Anchor for a door stay on a tinted acrylic door, 10 mm thick.

- The stay turns on a steel bush, 6 across and 12 long, which a screw clamps to the link. The bush must turn freely in this part.
- The bush's axis is upright and 7 mm behind the door's rear face.
- At the open stop, the stay pulls with about 110 N: some 91 N along the door's face, and 58 N straight off it.
- The link lies under this part, and a slider in a rail below holds its far end. The pull's line so runs 6.5 mm under this part's lower face.
- No hole or screw may show from the door's front.
- It should be hard to notice through the door.
- Vapour of acid and water; room temperature.
- Both doors use the same piece, 200 a year.

A screw from behind would need a thread in a 10 mm slab and would show through it. Cement doesn't, and it bonds best to its own kind, so the eye is milled from the same tinted acrylic and polished.

The joint decides the length. With 50 x 11.8 mm of face, the pull off the door is 58/590 = 0.10 MPa. The 91 N acts 7 mm out and adds 637/4,917 = 0.13 MPa at one end. The pull's line also lies 6.5 + 5.9 = 12.4 mm below the middle of the joint, so the 58 N can tip the eye with 719 N mm, which adds 719/1,160 = 0.62 MPa along the lower edge. That makes 0.85 MPa at one corner, still a small load for an acrylic cement.

The body is 14 mm deep, so the 6.2 mm hole has 3.9 mm of wall in front and behind. It is 11.8 high, 0.2 less than the bush. The screw then clamps the bush and never the acrylic, and the eye keeps its play. The rear corners are rounded at R6.

The part in CadQuery (millimetres):

```python
"""Stay eye. Cemented to the door's inner face; z is the axis of the stay's bush."""

import cadquery as cq

DOOR_Y = 15
DOOR_T = 10
STAY_Y = 32
EYE_L, EYE_W, EYE_PLAY, BUSH_D, BUSH_L = 50, 14, 0.2, 6, 12

face = DOOR_Y + DOOR_T - STAY_Y
eye = (
    cq.Workplane("XY", origin=(0, face + EYE_W / 2, 0))
    .rect(EYE_L, EYE_W)
    .extrude(BUSH_L - EYE_PLAY)
    .edges("|Z and >Y")
    .fillet(6)
    .faces(">Z")
    .workplane(origin=(0, 0, 0))
    .hole(BUSH_D + EYE_PLAY)
)

result = eye
```
